When a pool cleaner is lifted out, the water in it must leave through the floor. While it works, the same holes must stay shut. We need the valve.

The wall is 2.5 mm thick. Take its underside as zero height, and the midpoint between two 4 mm holes, 52 mm apart, as the origin. Two slots, each 10 x 32 mm, have their centres 12 mm to one side of the holes' line and 18 mm either side of the middle. In some places the valve lies in a recess 29 x 81 mm, centred 8.5 mm from the holes' line; the shell curves there, so the recess is from 1 to 5 mm deep.

Suction inside reaches 5 kPa at most. On lifting, about 0.2 m of water stands above. The valve goes in from below by hand, without tools. Chlorine, sun and sand are daily fare. 200,000 a year.

One soft piece can be seal, hinge and fastener. Silicone keeps its spring in chlorine and sun, and is pressed to shape in a heated mould.

The flap is 26 x 78 mm and 1.5 mm thick. It covers both slots with at least 4 mm to spare, and leaves 1.5 mm all round in the recess. The pegs stand along one edge, so the rest hangs free and bends down.

Suction of 5 kPa on 625 mm² of slot pulls it shut with 3.1 N, and the slots are only 10 mm wide, so it is not drawn through. Lifted out, 0.2 m of water pushes it open with about 1.2 N.

Each peg fills its 4 mm hole and ends in a cone 5.4 mm across at its base. The cone squeezes through and opens behind the wall. It is soft enough to strip out of the mould.

The model, in CadQuery:

```python
"""Drain flap. Suction holds it shut; the water's weight opens it. Its origin is between its two barbed pegs."""

import cadquery as cq

WALL = 2.5
SIDES = (-1, 1)
PEG_Y = 26
DRAIN_FLAP = (8.5, 26, 78)

part = (
    cq.Workplane("XY")
    .center(DRAIN_FLAP[0], 0)
    .rect(*DRAIN_FLAP[1:])
    .extrude(-1.5)
    .edges("|Z")
    .fillet(4)
)

peg = (
    cq.Workplane("XZ")
    .polyline([
        (0, 0),
        (1.98, 0),
        (1.98, WALL + 0.1),
        (2.7, WALL + 0.1),
        (1.2, WALL + 4),
        (0, WALL + 4),
    ])
    .close()
    .revolve(360, (0, 0), (0, 1))
)
for side in SIDES:
    part = part.union(peg.translate((0, side * PEG_Y, 0)))

result = part
```
